- Clamps a device's ear to a rack rail, run on and tightened with the fingers of one hand.
- Datum: the ear's front face. An M6 x 1 stud, zinc plated, projects 10.1 to 12.5 mm from it, with a 0.7 mm chamfer at its tip.
- The ear's slot is 7 mm high and 10 mm wide; this part must bear above and below it.
- Some users will take a spanner to it, up to 2 N m.
- The stud's end should not be left exposed.
- Room: 25 mm ahead of the ear, because of the rack's door.
- Mass: 4 g at most.
- The fitter should not have to look which end goes first.
- Indoor use, 10 to 45 °C. Two go in each set, so 1,000,000 a year.

Fingers need length more than width here, so this is a hexagon 10 mm across flats and 18 mm long. It stays inside the 25 mm limit and covers the stud's tip by at least 5.5 mm.

The 4 g limit settles the material. The body is about 1,050 mm³: 2.8 g in aluminium, 8.2 g in steel. At a million a year, 6061-T4 wire is cold formed, pierced and tapped right through, then tumbled and anodised red. The soft temper suits forming.

Both ends are the same, with 30° outer chamfers and a 6.3 mm mouth that finds the stud, so either end can go first. The 9.8 mm end face reaches 1.4 mm past the slot above and below when centred. At least 9.2 mm of thread engages. At 2 N m the pull is about 2 / (0.2 × 0.006) = 1,670 N, which spreads over more than nine turns.

The model, in FreeCAD:

```python
"""Nut."""

import FreeCAD as App
import Part
from FreeCAD import Vector
from math import cos, radians, sin, sqrt, tan

THREAD = 6
NUT_AF, NUT_L, NUT_FACE_D, NUT_CHAMFER, NUT_MOUTH_D = 10, 18, 9.8, 30, 6.3
NUT_CORNER = NUT_AF / sqrt(3)
NUT_DROP = (NUT_AF - NUT_FACE_D / 2) * tan(radians(NUT_CHAMFER))  # chamfer cone run out past the corners, to radius NUT_AF

mouth = (NUT_MOUTH_D - THREAD) / 2
profile = [Vector(r, 0, z) for r, z in [
    (NUT_MOUTH_D / 2, 0), (NUT_FACE_D / 2, 0), (NUT_AF, NUT_DROP), (NUT_AF, NUT_L - NUT_DROP), (NUT_FACE_D / 2, NUT_L),
    (NUT_MOUTH_D / 2, NUT_L), (THREAD / 2, NUT_L - mouth), (THREAD / 2, mouth),
]]
turned = Part.Face(Part.makePolygon(profile + profile[:1])).revolve(Vector(0, 0, 0), Vector(0, 0, 1), 360)

corners = [Vector(NUT_CORNER * cos(radians(a)), NUT_CORNER * sin(radians(a)), 0) for a in range(0, 360, 60)]
hexagon = Part.Face(Part.makePolygon(corners + corners[:1]))
nut = hexagon.extrude(Vector(0, 0, NUT_L)).common(turned)

result = nut
Part.show(result)
```
